This part carries the left front wheel of a small goods carrier and turns it 20.5° each way about an upright pin. Datum: the pin's axis, at wheel height.

- Pin: Ø12, in two flanged bushes (14 outside, 9 long, flange 20 × 1), between cheeks 36 mm apart. The cheeks' nose radius is 14.25; they join 29 inboard.
- Wheel: flat hub, bore 14, 35 long, chamfer 1.2, M6 end screw. Its inner face is 15.5 outboard. Beyond 55 from the wheel's axis, the tyre starts 5.5 outboard.
- Tie rod pivot: 14 inboard, 59.4 ahead. Drive link pivot: 47.1 inboard, 98.3 behind. Each has a 10 × 10 bush between thrust faces 10.44 apart.

Loads: 200 N upward, 33 outboard; 28 N m about the pin when the drive stalls against a wedged wheel. Dry, dusty floors. Twenty a year.

Two arms, a barrel and a stub branch from one point. Milled from solid, that is a 1.65 kg block turned mostly into chips, so I cast it in sand in A356, heat treat it to T6 and mill the fits. The parting plane runs through both arms, with 1° of draft.

The barrel is 33.7 mm tall: the 36 mm gap less two flanges and 0.3 mm of float. It is Ø21.3 at the parting and Ø20.7 at its ends, which just carries the Ø20 flanges. The eyes are 10.2 mm thick.

The stall sets the sections. Even the full 28 N m on an arm of 12.4 × 10 mm (256 mm³) gives 109 MPa, and 104 MPa on the Ø14 stub. The casting yields at about 165. Fillets of 5 mm at the arms' roots, 2.5 round the boss and 1.2 at the stub's shoulder hold the stress rise down; the last, all that the hub's chamfer allows, still reaches yield and needs a test.

The model, in build123d:

```python
"""Left knuckle."""

import math
from build123d import *

KINGPIN_SPAN = 363
TIE_SPAN = 335
TIE_ARM = 61
STEER_ARM = 109
LINK_SPAN = 41
RACK_BACK = 76  # rack's axis behind the kingpins
RACK_PIN = 100  # rack's pin left of the centre plane, steering straight
DRAFT = 1  # degrees, on walls that stay as cast
LEAD = 0.4  # lead-in chamfer
PITCH = {3: 0.5, 4: 0.7, 5: 0.8, 6: 1}  # metric coarse threads
FORK_GAP = 36
KING_BUSH_OD = 14
BUSH_WALL = 1
KING_BUSH_LEAD = BUSH_WALL  # the seat's chamfer clears the bend under the bush's flange
END_FLOAT = 0.3  # of a barrel or tongue, with the flanges beside it, in its fork
BARREL_D = 21.3  # at the parting
BOSS_D, BOSS_END = 18, 15.5
STUB_D, STUB_END = 14, 50.5
STUB_THREAD_L = 12  # M6, for the wheel's end screw
STUB_BLEND = 1.2  # at the stub's shoulder; the wheel's hub needs a chamfer of this size
ARM_W, ARM_T = 12.4, 10
TIE_ARM_BEND, STEER_ARM_BEND = 21, 160  # centre-line radii
PAD_W, PAD_H, PAD_L, PAD_X = 16, 16, 12.7, 1.8  # root of the curved arm; inboard of the kingpin
ARM_SUNK = 2  # the curved arm starts inside its pad, across its whole width
ARM_BLEND, BOSS_BLEND = 5, 2.5  # cast fillets round the roots of the arms and the stub's boss
EYE_D = 15
CLEVIS_GAP = 12.5
SLEEVE_FLANGE_T = 1
LINK_BUSH_OD = 10
KINGPIN_X = KINGPIN_SPAN / 2
TIE_IN = (KINGPIN_SPAN - TIE_SPAN) / 2
TIE_Y = math.sqrt(TIE_ARM**2 - TIE_IN**2)
REACH = math.hypot(KINGPIN_X - RACK_PIN, RACK_BACK)  # left kingpin to the rack's pin
STEER_ANGLE = math.atan2(-RACK_BACK, KINGPIN_X - RACK_PIN) - math.acos((REACH**2 + STEER_ARM**2 - LINK_SPAN**2) / (2 * REACH * STEER_ARM))
STEER_EYE = (STEER_ARM * math.cos(STEER_ANGLE), STEER_ARM * math.sin(STEER_ANGLE))  # from the left kingpin
BARREL_H = FORK_GAP - 2 * BUSH_WALL - END_FLOAT
TONGUE_T = CLEVIS_GAP - 2 * SLEEVE_FLANGE_T - END_FLOAT
UP = (Align.CENTER, Align.CENTER, Align.MIN)
DOWN = (Align.CENTER, Align.CENTER, Align.MAX)


def bore(d, depth, lead=LEAD):
    Cylinder(d / 2, depth, align=DOWN, mode=Mode.SUBTRACT)
    if lead:
        Cone(d / 2, d / 2 + lead, lead, align=DOWN, mode=Mode.SUBTRACT)


def tapped_hole(d, depth):
    """A blind thread, drilled three pitches deeper."""
    bore(d, depth, 0)
    bore(d - PITCH[d], depth + 3 * PITCH[d], 0)


def bush_seat(at, d, height, lead=LEAD):
    """Right through, with a lead-in on both faces."""
    with Locations(Location((*at, height / 2)), Location((*at, -height / 2), (180, 0, 0))):
        bore(d, height, lead)


def knuckle_eyes(side):
    return [(-side * TIE_IN, TIE_Y)] + [STEER_EYE] * (side < 0)


def curved_strip(start, end, radius):
    """An arm's outline along an arc; a positive radius bends it to the right."""
    with BuildSketch() as strip:
        with BuildLine():
            RadiusArc(start, end, radius)
        trace(line_width=ARM_W)
    return strip.sketch


def root_edges(half):
    """Where an arm or boss has just been joined to its wall, above the parting."""
    return half.edges(Select.NEW).filter_by_position(Axis.Z, LEAD, BARREL_H)


def steer_arm():
    """The upper half of the curved arm on its pad; the root's fillet runs out over the pad's top and sides."""
    with BuildPart() as arm:
        extrude(curved_strip((PAD_X, ARM_SUNK - PAD_L), STEER_EYE, -STEER_ARM_BEND), amount=ARM_T / 2, dir=(0, 0, 1), taper=DRAFT)
        mirror(about=Plane.XY)
        split(bisect_by=Plane.XY)
        with BuildSketch():
            with Locations((PAD_X, -PAD_L / 2)):
                Rectangle(2 * PAD_W, PAD_L)
        extrude(amount=PAD_H, taper=DRAFT)
        fillet(root_edges(arm), ARM_BLEND)
        with BuildSketch():
            with Locations((PAD_X - PAD_W, -PAD_L / 2), (PAD_X + PAD_W, -PAD_L / 2)):
                Rectangle(PAD_W, PAD_L + 2 * ARM_BLEND)
        extrude(amount=PAD_H, taper=-DRAFT, mode=Mode.SUBTRACT)
        split(bisect_by=Plane.XY.offset(PAD_H / 2), keep=Keep.BOTTOM)
    return arm.part


def knuckle_casting(side, stock=0):
    """stock is what the machined faces get on top; here it is 0, so they come out at finished size."""
    knee = TIE_Y - math.sqrt(TIE_ARM_BEND**2 - (TIE_ARM_BEND - TIE_IN) ** 2)
    with BuildPart() as half:
        with BuildSketch():
            Circle(BARREL_D / 2)
        extrude(amount=BARREL_H / 2 + stock, taper=DRAFT)
        with BuildSketch():
            Rectangle(ARM_W, knee, align=(Align.CENTER, Align.MIN))
            add(curved_strip((0, knee), (-side * TIE_IN, TIE_Y), -side * TIE_ARM_BEND))
        extrude(amount=ARM_T / 2, taper=DRAFT)
        fillet(root_edges(half), ARM_BLEND)
        if side < 0:
            add(steer_arm())
        with BuildSketch(Plane.YZ):
            Circle(BOSS_D / 2)
            split(bisect_by=Plane.XZ, keep=Keep.BOTTOM)
        extrude(amount=side * (BOSS_END + stock))
        fillet(root_edges(half), BOSS_BLEND)
        with BuildSketch():
            with Locations(*knuckle_eyes(side)):
                Circle(EYE_D / 2)
        extrude(amount=TONGUE_T / 2 + stock, taper=DRAFT)
        mirror(about=Plane.XY)
        with Locations(Location((0, 0, 0), (0, side * 90, 0))):
            Cylinder(STUB_D / 2 + stock, STUB_END + stock, align=UP)
    return half.part


side = -1

with BuildPart() as part:
    add(knuckle_casting(side))
    shoulder = part.faces().filter_by(Axis.X).sort_by_distance((side * BOSS_END, 0, 0))[0]
    fillet(shoulder.inner_wires()[0].edges(), STUB_BLEND)
    chamfer(part.faces().sort_by(Axis.X)[-(side > 0)].edges(), LEAD)
    with Locations(Location((side * STUB_END, 0, 0), (0, side * 90, 0))):
        tapped_hole(6, STUB_THREAD_L)
    bush_seat((0, 0), KING_BUSH_OD, BARREL_H, KING_BUSH_LEAD)
    for eye in knuckle_eyes(side):
        bush_seat(eye, LINK_BUSH_OD, TONGUE_T)

result = part.part
```
